Needed 10,000 times a year, this end plate closes a servo motor's housing and carries the rear bearing and the resolver. From the housing's rear face (76 mm bore, M4 threads on an 84 circle from 32.5° at quarter turns), a 35 x 11 bearing lies from 1 to 12 mm under 151 N radial; it must slide axially against a 2 mm high wave spring behind it. A resolver stator of 37 mm starts at 17.5 mm, has its clamping shoulder at 29.5 mm and must turn for adjustment; its three clamps take M3 screws at radius 22.5, at 60°, 180° and 300°. Two headers pass through at radius 26.4: 4.4 x 18.6 mm at 120° and 4.4 x 9.6 mm at 240°. A cover with a 70 mm bore seals at 6.5 mm, with M3 screws on an 83 circle from 60° at quarter turns. An M4 earth screw and a guard's M3 screw at radius 21.8, 0°, also need threads. A 2.5 mm dowel, pressed through the plate at radius 40.5, 157.5°, sets its angle to the housing and the cover. The housing is 80 mm square, with each corner recessed to 9 mm from the axis of a motor mounting screw on a 100 circle, and the plate must leave those recesses free.

Bearing, resolver and two sealed joints share one axis, and the plate needs windows and bosses. One A380 die-casting gives all of that; the fits are turned and the screw holes drilled. Front spigot and bearing seat are turned in one chucking, and the rest is turned while held on that spigot.

The rim is 6.5 mm thick and the web 3.5. Spigots of 75.97 and 69.97 mm, each with an O-ring groove, centre it in the housing and centre the cover on it. The bearing seat is 35.01 mm, so the ring slides; a groove at the ring's mid-width takes an O-ring that stops it creeping round. The spring bears on a shoulder at 14 mm.

A tower about 43 mm across holds the resolver in a 37.03 mm seat. Its face lies 0.5 mm below the resolver's shoulder, but outside radius 25 each boss keeps a heel level with that shoulder, so the clamps bridge between the two. The windows are 8 mm wide, 21 and 14 mm long.

The part in CadQuery (millimetres):

```python
"""Rear shield."""

import math
import cadquery as cq

BOLT_CIRCLE = 100
NECK = 13
BODY = 80
RECESS_R = 9
LOBE = BOLT_CIRCLE / 2 * math.cos(math.radians(45)) - RECESS_R
LOBE_R = 3.5
HOUSING_L = 95
SHIELD_T, SEAM = 6.5, 0.5
SHIELD_Z = NECK + HOUSING_L
CORNER_CIRCLE, CORNER_ANGLE = 84, 32.5
COVER_CIRCLE, COVER_ANGLE = 83, 60
DOWEL_AT = (-37.4, 15.5)
DOWEL_SEAT = 2.48
CLEARANCE = {3: 3.4, 4: 4.5}
PITCH = {2.5: 0.45, 3: 0.5, 4: 0.7, 5: 0.8}
STOCK = 0.5
DRAFT, CORE_DRAFT = 1.5, 3
LEAD_IN = 0.5
WEB = 3.5
STATOR_BORE = 76
COVER_BORE = 70
SPIGOT_L, SPIGOT_WALL, SPIGOT_PLAY = 4.5, 3.2, 0.03
GROOVE_FROM = 1.4
GROOVE_W = 2
GROOVE_DEPTH = 1.2
REAR_BEARING, REAR_BEARING_Z = (15, 35, 11), 109  # 6202
SLIDING_FIT = 0.01
SPRING_H = 2
HEADER_R = 26.4
POWER_ANGLE = 120
SIGNAL_ANGLE = 240
RESOLVER_D = 37
RESOLVER_SEAT = 12
RESOLVER_Z = 125.5
TOWER_D, TOWER_BORE = 43, 28
TOWER_H = RESOLVER_Z + RESOLVER_SEAT - SHIELD_Z
CLAMP_R, CLAMP_ANGLE, CLAMP_BOSS = 22.5, 60, 6.5
HEEL_R, HEEL_H, HEEL_REACH = 25, 0.5, 1.5  # each clamp bridges from a heel on its boss to the resolver
SMALL_TAP_L = 8
SMALL_DRILL_L = 10
WINDOW_W = 8
EARTH_R, EARTH_ANGLE, EARTH_BOSS, EARTH_H = 27, 161, 12, 10
GUARD_R = 21.8


def lean(length, degrees=DRAFT):
    return length * math.tan(math.radians(degrees))


def polar(radius, degrees):
    return radius * math.cos(math.radians(degrees)), radius * math.sin(math.radians(degrees))


def ring_of(radius, count, start=0):
    return [polar(radius, start + 360 * k / count) for k in range(count)]


CORNER_SPOTS = ring_of(CORNER_CIRCLE / 2, 4, CORNER_ANGLE)
COVER_SPOTS = ring_of(COVER_CIRCLE / 2, 4, COVER_ANGLE)
CLAMP_SPOTS = ring_of(CLAMP_R, 3, CLAMP_ANGLE)
EARTH_SPOT = polar(EARTH_R, EARTH_ANGLE)
TOWER_SPOTS = [*CLAMP_SPOTS, (GUARD_R, 0)]


def profile(corners):
    """A closed outline through (x, y) or (x, y, radius) corners."""
    points = [corner[:2] for corner in corners]
    outline = cq.Sketch().polygon([*points, points[0]])
    for x, y, *radius in corners:
        if radius:
            corner = cq.selectors.NearestToPointSelector((x, y, 0))
            outline = outline.reset().vertices(corner).fillet(radius[0]).reset()
    return outline


def half_section(*corners):
    """Half the section of a round piece, through (radius, z) corners."""
    return cq.Workplane("XZ").placeSketch(profile(corners))


def tapped_hole(size, thread, depth, point=140):
    """A blind hole that runs from z = 0 toward -z."""
    r, drill_r = size / 2, (size - PITCH[size]) / 2
    return half_section(
        (0, 0), (r, 0), (r, -thread), (drill_r, -thread), (drill_r, -depth), (0, -depth - lean(drill_r, 90 - point / 2))
    ).revolve()


def body_outline():
    """The square of the body, with a recess at each corner for the mounting screws."""
    side = BODY / 2
    return profile([
        (side, -LOBE, LOBE_R), (side, LOBE, LOBE_R), (LOBE, LOBE, RECESS_R),
        (LOBE, side, LOBE_R), (-LOBE, side, LOBE_R), (-LOBE, LOBE, RECESS_R),
        (-side, LOBE, LOBE_R), (-side, -LOBE, LOBE_R), (-LOBE, -LOBE, RECESS_R),
        (-LOBE, -side, LOBE_R), (LOBE, -side, LOBE_R), (LOBE, -LOBE, RECESS_R),
    ])


def spigot_contour(bore, face, way):
    """A spigot for that bore, from its tip to the rim of the face that it stands on; way: +1 if it points to the rear."""
    r, tip = (bore - SPIGOT_PLAY) / 2, face + way * SPIGOT_L
    return [(bore / 2 - SPIGOT_WALL - 1, tip), (r - LEAD_IN, tip), (r, tip - way * LEAD_IN), (r, face), (CORNER_CIRCLE / 2 + 8, face)]


def spigot_stock(bore, face, way):
    """Half the section of what the lathe takes from round a spigot."""
    contour = spigot_contour(bore, face, way)
    beyond = face + way * (SPIGOT_L + 2 * STOCK)
    return half_section(*contour, (contour[-1][0], beyond), (contour[0][0], beyond))


def cord_groove(bore, face, way):
    root, near, far = bore / 2 - GROOVE_DEPTH, face + way * GROOVE_FROM, face + way * (GROOVE_FROM + GROOVE_W)
    return half_section((root, near), (bore / 2, near), (bore / 2, far), (root, far))


def bore_stock(contour):
    """Half the section of the room inside a bored contour."""
    return half_section((0, contour[0][1]), *contour, (0, contour[-1][1]))


def groove_section(d, other_d, z, width):
    return half_section((d / 2, z), (other_d / 2, z), (other_d / 2, z + width), (d / 2, z + width))


REAR_SEAT_R = (REAR_BEARING[1] + SLIDING_FIT) / 2
REAR_SEAT_END = REAR_BEARING_Z + REAR_BEARING[2] + SPRING_H - SHIELD_Z
SEAT_RING_Z = REAR_BEARING_Z + REAR_BEARING[2] / 2 - SHIELD_Z  # an O-ring in the seat keeps the sliding ring from creeping
RESOLVER_SEAT_R, RESOLVER_FLOOR = RESOLVER_D / 2 + 0.015, RESOLVER_Z - SHIELD_Z
REAR_SEAT_CONTOUR = [(REAR_SEAT_R + LEAD_IN, 0), (REAR_SEAT_R, LEAD_IN), (REAR_SEAT_R, REAR_SEAT_END), (TOWER_BORE / 2 - 1, REAR_SEAT_END)]
RESOLVER_CONTOUR = [(HEEL_R, TOWER_H), (HEEL_R, TOWER_H - HEEL_H), (RESOLVER_SEAT_R + LEAD_IN, TOWER_H - HEEL_H), (RESOLVER_SEAT_R, TOWER_H - HEEL_H - LEAD_IN),
                    (RESOLVER_SEAT_R, RESOLVER_FLOOR), (TOWER_BORE / 2 - 1, RESOLVER_FLOOR)]
WINDOWS = [(POWER_ANGLE, 21), (SIGNAL_ANGLE, 14)]  # angle, length


def tower_foot(radius, draft):
    """The outline of the tower where it stands on the web, wider than its crown by the draft."""
    boss_r, corner_r = CLAMP_BOSS / 2 + draft, 1.5 - draft
    heel = CLAMP_R + HEEL_REACH
    # centre of the round between tower and boss, and where it touches each of them, for a boss on +x
    x = ((radius + corner_r) ** 2 + CLAMP_R ** 2 - (boss_r + corner_r) ** 2) / (2 * CLAMP_R)
    y = math.sqrt((radius + corner_r) ** 2 - x ** 2)
    on_tower, on_boss = radius / (radius + corner_r), boss_r / (boss_r + corner_r)
    tower_x, tower_y = x * on_tower, y * on_tower
    boss_x, boss_y = CLAMP_R + (x - CLAMP_R) * on_boss, y * on_boss

    def turned(px, py, degrees):
        return polar(math.hypot(px, py), degrees + math.degrees(math.atan2(py, px)))

    foot = cq.Workplane("XY", origin=(0, 0, SHIELD_T)).moveTo(CLAMP_R, -boss_r)
    angles = [0, *(CLAMP_ANGLE + 120 * k for k in range(3)), 360]
    for angle, following in zip(angles, angles[1:]):
        foot = (
            foot
            .lineTo(*turned(heel, -boss_r, angle))
            .tangentArcPoint(turned(heel, boss_r, angle), relative=False)
            .lineTo(*turned(CLAMP_R, boss_r, angle))
            .tangentArcPoint(turned(boss_x, boss_y, angle), relative=False)
            .tangentArcPoint(turned(tower_x, tower_y, angle), relative=False)
            .tangentArcPoint(turned(tower_x, -tower_y, following), relative=False)
            .tangentArcPoint(turned(boss_x, -boss_y, following), relative=False)
            .tangentArcPoint(turned(CLAMP_R, -boss_r, following), relative=False)
        )
    return foot.close()


def rear_shield_casting():
    nose, tip, top, web = -SPIGOT_L - STOCK, SHIELD_T + SPIGOT_L + STOCK, TOWER_H + STOCK, SHIELD_T - WEB
    front, rear, tower = STATOR_BORE / 2, COVER_BORE / 2, TOWER_D / 2
    casting = (
        cq.Workplane("XY", origin=(0, 0, -STOCK))
        .placeSketch(body_outline())
        .extrude(SHIELD_T + 2 * STOCK, taper=DRAFT)
        # the seam to the cover's foot
        .faces(">Z").edges().chamfer(SEAM + STOCK)
        .cut(cq.Workplane("XY", origin=(0, 0, -STOCK)).circle(rear).extrude(SHIELD_T + 2 * STOCK))
    )
    # both spigots and the web
    casting = casting.union(half_section(
        (front + STOCK - 0.1, nose), (front + STOCK + 0.1, -STOCK, 0.5), (front + 1.2, -STOCK), (front + 1.2, 0), (front, SHIELD_T), (rear + 1.2, SHIELD_T + STOCK),
        (rear + STOCK + 0.1, SHIELD_T + STOCK, 0.5), (rear + STOCK - 0.1, tip), (rear - SPIGOT_WALL, tip), (rear - SPIGOT_WALL - lean(SPIGOT_L, CORE_DRAFT), SHIELD_T, 0.8),
        (0, SHIELD_T), (0, 0), (tower - 1, 0), (tower - 0.8, web, 0.8), (front - SPIGOT_WALL - lean(web - nose, CORE_DRAFT), web, 1.5), (front - SPIGOT_WALL, nose)).revolve())
    # tower with a boss for each resolver clamp and one for the guard
    casting = casting.union(tower_foot(tower + 0.2, lean(top - SHIELD_T)).extrude(top - SHIELD_T, taper=DRAFT))
    web_face = casting.faces("|Z").filter(lambda f: abs(f.Center().z - SHIELD_T) < 0.01).val()
    casting = casting.newObject(web_face.innerWires()[0].Edges()).fillet(0.5)
    # cores of the seats for resolver and bearing
    casting = casting.cut(bore_stock([
        (RESOLVER_SEAT_R - 0.3, top), (RESOLVER_SEAT_R - 0.3 - lean(RESOLVER_SEAT, CORE_DRAFT), RESOLVER_FLOOR + STOCK, 0.8),
        (TOWER_BORE / 2 + 0.2, RESOLVER_FLOOR + STOCK), (TOWER_BORE / 2, REAR_SEAT_END - STOCK),
        (REAR_SEAT_R - 0.3 - lean(REAR_SEAT_END, 2.5), REAR_SEAT_END - STOCK, 0.8), (REAR_SEAT_R - 0.3, 0)]).revolve())
    # boss for the earth screw
    casting = casting.union(cq.Workplane(obj=cq.Solid.makeCone(
        EARTH_BOSS / 2 + 0.15, EARTH_BOSS / 2, EARTH_H - SHIELD_T, cq.Vector(*EARTH_SPOT, SHIELD_T), cq.Vector(0, 0, 1))))
    # windows for the stator's two headers
    for angle, length in WINDOWS:
        plane = cq.Plane(origin=(*polar(HEADER_R, angle), web), xDir=(*polar(1, angle), 0), normal=(0, 0, 1))
        window = cq.Sketch().rect(WINDOW_W, length).vertices().fillet(3).reset()
        casting = casting.cut(cq.Workplane(plane).placeSketch(window).extrude(WEB + 1, taper=-CORE_DRAFT))
    return casting


shield = rear_shield_casting()
for bore, face, way in ((STATOR_BORE, 0, -1), (COVER_BORE, SHIELD_T, 1)):
    shield = shield.cut(spigot_stock(bore, face, way).revolve())
    shield = shield.cut(cord_groove(bore, face, way).revolve())
shield = (
    shield
    .cut(groove_section(0, COVER_BORE, TOWER_H, STOCK).revolve())
    .cut(bore_stock(REAR_SEAT_CONTOUR).revolve())
    .cut(groove_section(TOWER_BORE, REAR_BEARING[1] + 2 * GROOVE_DEPTH, SEAT_RING_Z - GROOVE_W / 2, GROOVE_W).revolve())
    .cut(bore_stock(RESOLVER_CONTOUR).revolve())
)
for spots, d in ((CORNER_SPOTS, CLEARANCE[4]), (COVER_SPOTS, 3), ([DOWEL_AT], DOWEL_SEAT), ([EARTH_SPOT], 4)):
    shield = shield.cut(cq.Workplane("XY").pushPoints(spots).circle(d / 2).extrude(EARTH_H))
for x, y in TOWER_SPOTS:
    shield = shield.cut(tapped_hole(3, SMALL_TAP_L, SMALL_DRILL_L).translate((x, y, TOWER_H)))

result = shield
```
